- Passes 630 A from a flexible copper braid into the moving stem of a vacuum interrupter, and must come apart again.
- Datum: upper face of the braid's solid end, which is 40 mm wide with a 13 mm hole.
- The stem's end stands 1 mm above that face when tight. It is a cone, 18 mm at the tip and 21.95 mm after 13 mm, then cylindrical. Two flats 18.95 mm across run through the cone.
- The stem is soft, annealed copper.
- One M12 nut on a stud in the stem, reached only from below, presses the braid upward with 5.9 kN through disc springs.
- Room above the braid: 44 mm diameter, 20 mm high.
- The joint travels 9 mm, 10,000 times, at up to 1.2 m/s.
- Dry air inside a closed pole; no retightening for ten years.
- Make 6,000 a year.

With a single nut, reached from below, the clamp has to make two electrical joints at once. It is a ring with a tapered bore: the nut presses the braid on its flat face and the same force drives it up the stem's cone.

The taper multiplies the force. At 8.6° a side and a friction of 0.2, 5.9 kN presses the cone with 5.9 / 0.35 = 17 kN. Spread over the 670 mm² or so that the flats leave, that is 25 MPa, which the soft stem can bear.

The same friction keeps the ring on the cone when the nut is off, as 0.2 is more than tan 8.6° = 0.15. Freeing it takes 17 × (0.198 - 0.150) = 0.8 kN. Take out the stud, bend the braid's end aside and turn an M12 x 20 set screw flush into the stem. Then use a two-jaw puller, hooked over the ring's upper face and with its screw on the set screw, so that the interrupter feels no pull; never knock the ring off.

The bore runs on 1 mm past the stem's tip, down to 17.7 mm. So the braid always bears on the clamp and never on the stem.

An outside diameter of 34 mm leaves 660 mm² on the braid: 630 A / 660 mm² = 0.95 A/mm². The ring is 14 mm long, within the 20 mm left when closed.

Copper carries the current, and 8 µm of silver keeps both faces conducting without care. Every surface is round, so it is turned from bar.

The part in FreeCAD (millimetres):

```python
"""Stem clamp."""

import FreeCAD as App
import Part
from FreeCAD import Vector

RUN = 0.05
STEM_D = 22
STEM_CONE = (18, 13)
CLAMP_D = 34
CLAMP_DRAW = 1


def make_stem_clamp():
    """One nut, reached from below, presses the braid on its face and draws it up the stem's taper; a key in the stud holds against the spanner.
    The nut goes a quarter turn past snug on its disc springs, and the push rod, which follows it on the stud, locks it: 25 MPa on the taper and 8 in the thread of the annealed stem.
    The origin is the middle of the stem's end, 1 mm above the braid's upper face; z points up."""
    (tip, long), r = STEM_CONE, (STEM_D - RUN) / 2
    base = Vector(0, 0, -CLAMP_DRAW)
    height = long + CLAMP_DRAW
    clamp = Part.makeCylinder(CLAMP_D / 2, height, base)
    clamp = clamp.makeFillet(2, [e for e in clamp.Edges if abs(e.CenterOfMass.z - long) < 0.01])
    taper = Part.makeCone(tip / 2 - CLAMP_DRAW * (r - tip / 2) / long, r, height, base)
    return clamp.cut(taper)


result = make_stem_clamp()
Part.show(result)
```
